The top of an outer-rotor drone motor joins shaft, magnet carrier and propeller, and turns at up to 6,800 rpm with 0.8 N m and 32 N of lift. Heights are from the motor's mounting face. A 6.025 mm shaft seat runs from 15 to 21.5 mm, with the shaft's head above it. The upper bearing's inner ring, 8.2 mm across, ends at 15 mm. A steel magnet carrier, 55.6 mm inside and 58 mm outside, ends at 18.8 mm. The coils reach 16.7 mm. The propeller's hub sits on top at 21.5 mm, held by two M3 screws 16 mm apart. Cooling air must leave through this part, outdoors and in light rain. Each year 9,000 are made.

Running true decides the process. Bore and spigot are turned in one chucking from 6061-T6 bar, so magnets and shaft share an axis; a casting would need the same turning afterwards.

The 6 mm bore gives the shaft a 0.025 mm press over 6.5 mm. A boss of 8.2 mm reaches down to the bearing. It touches only the inner ring, and the closed web around it roofs the bearing against rain. A 55.54 mm spigot, 1.5 mm high, centres the magnet carrier and leaves a thin bond line.

The underside lies at 17.3 mm, 0.6 mm over the coils. The web is 4.2 mm thick at the hub, where the propeller's screws need thread, and falls away towards the rim, where mass costs most inertia.

Six milled windows between 14 and 24.5 mm radius let the air out. The spokes between them are 5 mm wide with 2.5 mm corners, and the torque puts only about 7 N on each.

The model, in FreeCAD:

```python
"""Bell."""

import math
import FreeCAD as App
import Part
from FreeCAD import Vector

BELL_D, BELL_TOP, BELL_RIM = 58, 21.5, 20
COLUMN_TOP = 15
BEARING_BORE = 6
BEARING_RACES = (8.2, 8.66)
YOKE_BORE = 55.6
YOKE_TOP = 18.8
BELL_UNDER = 17.3
BELL_WINDOWS, BELL_WINDOW_R, SPOKE_W = 6, (14, 24.5), 5
BOND = 0.06
HUB_SCREW_X = 8


def lathe_section(points):
    """Half a section, as (radius, height), for a revolve about z."""
    corners = [Vector(r, 0, z) for r, z in points]
    return Part.Face(Part.makePolygon(corners + corners[:1]))


def bell_window():
    """One window between two spokes, on +x."""
    inner, outer = BELL_WINDOW_R
    half = math.pi / BELL_WINDOWS

    def corner(radius, side):
        angle = side * (half - math.asin(SPOKE_W / 2 / radius))
        return Vector(radius * math.cos(angle), radius * math.sin(angle), 0)

    outline = Part.Wire([
        Part.LineSegment(corner(inner, -1), corner(outer, -1)).toShape(),
        Part.Arc(corner(outer, -1), Vector(outer, 0, 0), corner(outer, 1)).toShape(),
        Part.LineSegment(corner(outer, 1), corner(inner, 1)).toShape(),
        Part.Arc(corner(inner, 1), Vector(inner, 0, 0), corner(inner, -1)).toShape(),
    ])
    window = Part.Face(outline).extrude(Vector(0, 0, BELL_TOP + 1))
    return window.makeFillet(2.5, [e for e in window.Edges if e.BoundBox.ZLength > 1])


spigot, boss = (YOKE_BORE - BOND) / 2, BEARING_RACES[0] / 2
bell = lathe_section([(BEARING_BORE / 2, COLUMN_TOP), (boss, COLUMN_TOP), (boss, BELL_UNDER), (spigot - 0.3, BELL_UNDER), (spigot, BELL_UNDER + 0.3),
                      (spigot, YOKE_TOP), (BELL_D / 2, YOKE_TOP), (BELL_D / 2, BELL_RIM - 0.4), (BELL_D / 2 - 1, BELL_RIM + 0.2),
                      (BELL_WINDOW_R[0] - 1, BELL_TOP), (BEARING_BORE / 2, BELL_TOP)]).revolve(Vector(0, 0, 0), Vector(0, 0, 1), 360)

window = bell_window()
cutters = [window.rotated(Vector(0, 0, 0), Vector(0, 0, 1), i * 360 / BELL_WINDOWS) for i in range(BELL_WINDOWS)]
for y in (HUB_SCREW_X, -HUB_SCREW_X):
    cutters.append(Part.makeCylinder(1.5, BELL_TOP + 1, Vector(0, y, 0)))  # M3

result = bell.cut(cutters).removeSplitter()
Part.show(result)
```
